Struts brace the arms and landing frame of a cargo drone. Each strut is a 22 mm tube and needs an end fitting that pins it to a lug.

- Datum: the pin's axis, which crosses the tube's centre line.
- The pin is 8 mm, either a bolt or a quick-release pin.
- The lug is 9 or 10 mm thick with a 12 mm tip radius. It lies flat against one side of the fitting, 5 mm from the tube's centre line.
- The lug's clamp ring begins 16 mm from the pin, and struts arrive at many angles.
- Load: pull or push of 5 kN along the tube, which is about three times the empty aircraft's weight on one strut.
- The thin tube should not be drilled.
- Left and right alike; 2,640 a year.

This is the commonest machined piece in the aircraft, so one shape serves every strut end. It is turned from 7075 bar, then two flats and one hole are milled.

The flats leave a 10 mm tongue on the centre line, so a lug fits on either side and there is no left or right. The tip is a ball of 12 mm radius about the pin, which clears the clamp ring by 4 mm however the strut leans away from it. The flats run 26 mm from the pin, well past the lug's tip.

The tube is bonded in a 22.3 mm socket, 29 mm deep, with a 1.85 mm wall. That is about 2,000 mm² of glue, so 5 kN make 2.5 MPa and the tube needs no hole.

Beside the 8.2 mm pin hole about 150 mm² remains, or 33 MPa at 5 kN. But the lug pulls from one side, up to 10 mm off the tongue's middle. If the tongue takes all of that bending, 50 N·m, it adds about 207 MPa, which makes 240. The pin presses on the hole with 62 MPa on average, and with up to 440 MPa at the edge beside the lug. Both stay under the 500 MPa or so at which 7075 yields, though the hole's edge will wear first. The same bending brings the glue to about 7 MPa at most, which structural epoxy bears.

CAD program (CadQuery, mm):

```python
"""Strut eye."""

import math
import cadquery as cq

GLUE = 0.3  # on the diameter of a bonded tube, which is used as drawn
LEAD = 0.5  # lead-in chamfer
STRUT = 22
LUG_TIP = 12
TONGUE = 10
EYE_HOLE = 8.2
EYE_FLAT, EYE_FLOOR, EYE_L = 26, 33, 62


def eye_profile(d):
    """A ball-ended tongue about the pin at z = 0, and a socket for a tube of diameter d."""
    ball, r, bore = (LUG_TIP if d == STRUT else 14), d / 2 + 2, (d + GLUE) / 2
    return (
        cq.Workplane("XZ")
        .moveTo(0, -ball)
        .threePointArc((ball * math.sqrt(0.5), -ball * math.sqrt(0.5)), (ball, 0))
        .lineTo(ball, EYE_FLAT)
        .lineTo(r, EYE_FLAT + 5)
        .lineTo(r, EYE_L - LEAD)
        .lineTo(r - LEAD, EYE_L)
        .lineTo(bore + LEAD, EYE_L)
        .lineTo(bore, EYE_L - LEAD)
        .lineTo(bore, EYE_FLOOR)
        .lineTo(0, EYE_FLOOR)
        .close()
    )


def make_eye(d):
    eye = eye_profile(d).revolve(360, (0, 0), (0, 1))
    flats = (
        cq.Workplane("XY", origin=(0, 0, EYE_FLAT))
        .pushPoints([(0, s * (TONGUE / 2 + 15)) for s in (1, -1)])
        .rect(60, 30)
        .extrude(-60)
    )
    pin = cq.Workplane("XZ").circle(EYE_HOLE / 2).extrude(TONGUE, both=True)
    return eye.cut(flats).cut(pin)


result = make_eye(STRUT)
```
